We need the rear end cover of a stepper motor. It carries the rear bearing and centres it on the stator. Datum: the stack's rear face and the shaft axis, z rearward.

- Stack: 56 mm square, corners cut by a 64.6 circle and by scoops 19.2 from both centre lines (R4). Bore 35 H6. The rotor starts at z = −2.5.
- Air gap 0.06: hold the bearing's seat within 0.02 of the bore's axis.
- Bearing: 22 outside, z −0.2 to 6.8, sliding. Shim and spring behind it need 1.4.
- Shaft: 8 across, ends at z = 9. An assembly centre must reach it from behind.
- Winding and board: an eight-sided ring, 25.6 to its flats, 37.2 inside, 7.9 deep. Its floor corners may be rounded.
- Connector holder: dovetail at x = 28, 20.4 wide, flanks 30°, wider inward, 7.9 deep.
- Four M3 screws at (±16, ±24.5), tips at z = 4.95.

Loads: 26 N radial and 40 N axial at the bearing, 50 N axial at the holder's notch. Depth up to 12. 50,000 a year.

Everything here hangs on one axis, so spigot, bearing seat and rim are turned in one chucking. The body is die-cast A380, which gives the coil room, dovetail and corner scoops without milling.

- The spigot is 35 mm (+0.016/0) and 1.3 high. It centres in two sheets of the bore, from 0.016 tight to 0.016 loose, and stops 1.2 short of the rotor.
- The seat is 22 H6, so the outer ring can slide under its spring. Its floor lies at z = 8.2, with 2.2 of metal behind.
- Six pockets in the hub leave about 1.8 mm round the seat and 1.7 under the spigot. A solid hub would be 6.5 thick and would shrink into pores.
- Draft is 1° outside and 3° in the room, with 0.4 stock on the flat turned faces, 0.3 to 0.4 on the spigot and, through the draft, 0.3 to 0.75 in the seat.
- The screw holes are tapped M3, which takes 4.95 mm of screw, tip included, and needs no nuts behind.
- A 9.4 hole passes the centre.

Overall depth is 11.7: 10.4 behind the stack and the 1.3 spigot.

CAD program (build123d, mm):

```python
"""Rear bell. Its outer face lies on z = 0 and the stack's rear face on z = 10.4, with z toward the stack: the brief's z is 10.4 less the z used here."""

import functools
import math
from build123d import *

FRAME = 56
BODY_L = 75.8
CORNER_D = 64.6  # the circle that cuts the corners of stack and bells
SCOOP_AT, SCOOP_R = 19.2, 4  # room for the mounting bolts and their key
EDGE_R = 0.6
TIE_X = 16
TIE_Y = 24.5
SHEET = 0.5
STATOR_SHEETS = 110
BORE = 35
POLES = 8
STACK_L = STATOR_SHEETS * SHEET
BELL_L = (BODY_L - STACK_L) / 2
POLE_PITCH = 360 / POLES
SHAFT_HOLE = 9.4
ROOM_AT, ROOM_DEPTH, ROOM_R = 26.1, 7.9, 2  # eight-sided room for the coil ends
SPIGOT_D, SPIGOT_H, SPIGOT_RELIEF = BORE, 1.3, 0.2  # a push fit that centres the bell in two sheets of the honed bore, and ends 1.2 short of the rotor
HUB_CELLS, CELL_IN, CELL_OUT, CELL_DEPTH, CELL_RIB, CELL_R = 6, 12.8, 15.8, 9, 2, 1.2
SEAT_D = 22.006  # 22 H6 for the 608's outer ring, which slides
END_WALL = 2.2
DOVETAIL_W, DOVETAIL_ANGLE = 20.4, 30  # notch for the connector holder, at the bell's side
STOCK = 0.4  # left on the casting's flat turned faces; on spigot and seat it varies with the draft
DRAFT_OUT = 1
DRAFT_IN = 3
CAST_R, FLOOR_R, LEAD_IN = 0.8, 0.5, 0.3
SCREW_D = 3
ON_FLOOR = (Align.CENTER, Align.CENTER, Align.MIN)
OUTWARD = (Align.MIN, Align.CENTER)


def tan(degrees):
    return math.tan(math.radians(degrees))


def corners(x, y):
    return [(x, y), (-x, y), (-x, -y), (x, -y)]


TIES = corners(TIE_X, TIE_Y)


def level(sketch, z):
    return sketch.moved(Location((0, 0, z)))


def drafted(sketch, height, angle):
    """A sketch drawn out by height along z; it narrows by the draft angle on its way, or widens if that is negative."""
    with BuildPart() as prisms:
        for face in sketch.faces():
            with BuildPart() as prism:
                extrude(face, height, dir=(0, 0, 1))
                draft(prism.faces().filter_by(Axis.Z, reverse=True), Plane((0, 0, face.center().Z), z_dir=(0, 0, height)), angle)
    return prisms.part


def half_section(*points):
    """A profile of (radius, z) points, to revolve about z."""
    with BuildSketch(Plane.XZ) as section:
        Polygon(*points, align=None)
    return section.sketch


def octagon(apothem, radius=0):
    with BuildSketch() as shape:
        RegularPolygon(apothem, POLES, major_radius=False, rotation=POLE_PITCH / 2)
        if radius:
            fillet(shape.vertices(), radius)
    return shape.sketch


def ring_cells(inner, outer, count, rib, radius):
    """Curved pockets between straight ribs; the first lies on +x."""
    with BuildSketch() as cells:
        Circle(outer)
        Circle(inner, mode=Mode.SUBTRACT)
        with PolarLocations(0, count):
            Rectangle(outer + 1, rib, align=OUTWARD, mode=Mode.SUBTRACT)
        fillet(cells.vertices(), radius)
    return cells.sketch.rotate(Axis.Z, 180 / count)


@functools.cache
def body_outline():
    """The outline that stack and bells share."""
    with BuildSketch() as outline:
        Rectangle(FRAME, FRAME)
        Circle(CORNER_D / 2, mode=Mode.INTERSECT)
        with Locations(*corners(SCOOP_AT + FRAME / 4, SCOOP_AT + FRAME / 4)):
            RectangleRounded(FRAME / 2, FRAME / 2, SCOOP_R, mode=Mode.SUBTRACT)
        fillet([v for v in outline.vertices() if math.hypot(v.X, v.Y) > CORNER_D / 2 - 0.01], EDGE_R)
    return outline.sketch


RIM_CAST, HUB_CAST = BELL_L + STOCK, BELL_L + SPIGOT_H + STOCK
ROOM_FLOOR = BELL_L - ROOM_DEPTH


def floors(builder, z):
    return builder.faces().filter_by(Plane.XY).filter_by_position(Axis.Z, z - 0.01, z + 0.01)


def cup(outside, seat_floor):
    """A bell's outer body with the room for the coil ends, and the cored hub that takes the bearing."""
    with BuildPart() as bell:
        add(outside)
        add(drafted(level(octagon(ROOM_AT, ROOM_R), RIM_CAST), ROOM_FLOOR - RIM_CAST, DRAFT_IN), mode=Mode.SUBTRACT)
        hub = SPIGOT_D / 2 + STOCK - 0.1
        with Locations((0, 0, ROOM_FLOOR)):
            Cone(hub + (HUB_CAST - ROOM_FLOOR) * tan(DRAFT_IN), hub, HUB_CAST - ROOM_FLOOR, align=ON_FLOOR)
        fillet(floors(bell, ROOM_FLOOR).edges(), CAST_R)
        add(drafted(level(ring_cells(CELL_IN, CELL_OUT, HUB_CELLS, CELL_RIB, CELL_R), HUB_CAST), -CELL_DEPTH, DRAFT_IN), mode=Mode.SUBTRACT)
        fillet(floors(bell, HUB_CAST - CELL_DEPTH).edges(), FLOOR_R)
        mouth, depth = SEAT_D / 2 - 0.25, HUB_CAST - seat_floor - STOCK
        with Locations((0, 0, seat_floor + STOCK)):
            Cone(mouth - depth * tan(DRAFT_IN), mouth, depth, align=ON_FLOOR, mode=Mode.SUBTRACT)
        fillet(floors(bell, seat_floor + STOCK).edges(), FLOOR_R)
    return bell.part


def turned_inside(seat_floor):
    """What the lathe takes off the stack's side of a bell in one chucking: rim, spigot and bearing seat."""
    top, seat, spigot, relief = BELL_L + SPIGOT_H, SEAT_D / 2, SPIGOT_D / 2, BELL_L - SPIGOT_RELIEF
    return half_section((0, seat_floor), (seat, seat_floor), (seat, top - LEAD_IN), (seat + LEAD_IN, top), (spigot - LEAD_IN, top), (spigot, top - LEAD_IN),
                        (spigot, relief), (spigot + 2, relief), (spigot + 3, BELL_L), (FRAME, BELL_L), (FRAME, top + 1), (0, top + 1))


def dovetail(play):
    """The notch in the rear bell's side, wider toward the inside."""
    half = lambda x: DOVETAIL_W / 2 - play + (FRAME / 2 - x) * tan(DOVETAIL_ANGLE)
    inner, outer = ROOM_AT, FRAME / 2 + 0.6
    with BuildSketch() as notch:
        Polygon((inner, -half(inner)), (outer, -half(outer)), (outer, half(outer)), (inner, half(inner)), align=None)
    return notch.sketch


def holder_notch():
    with BuildSketch(Plane.XY.offset(RIM_CAST)) as notch:
        add(dovetail(0))
        with Locations((ROOM_AT - 2, 0)):
            Rectangle(2, dovetail(0).bounding_box().size.Y, align=OUTWARD)
    return drafted(notch.sketch, ROOM_FLOOR - RIM_CAST, DRAFT_OUT)


@functools.cache
def rear_casting():
    with BuildPart() as outside:
        add(drafted(level(body_outline(), RIM_CAST), -RIM_CAST, DRAFT_OUT))
    with BuildPart() as bell:
        add(cup(outside.part, END_WALL))
        Cone(SHAFT_HOLE / 2, SHAFT_HOLE / 2 + 0.3, END_WALL + STOCK, align=ON_FLOOR, mode=Mode.SUBTRACT)
        add(holder_notch(), mode=Mode.SUBTRACT)
    return bell.part


with BuildPart() as bell:
    add(rear_casting())
    revolve(turned_inside(END_WALL), Axis.Z, mode=Mode.SUBTRACT)
    with Locations(*TIES):
        Hole(SCREW_D / 2)  # M3

result = bell.part
```
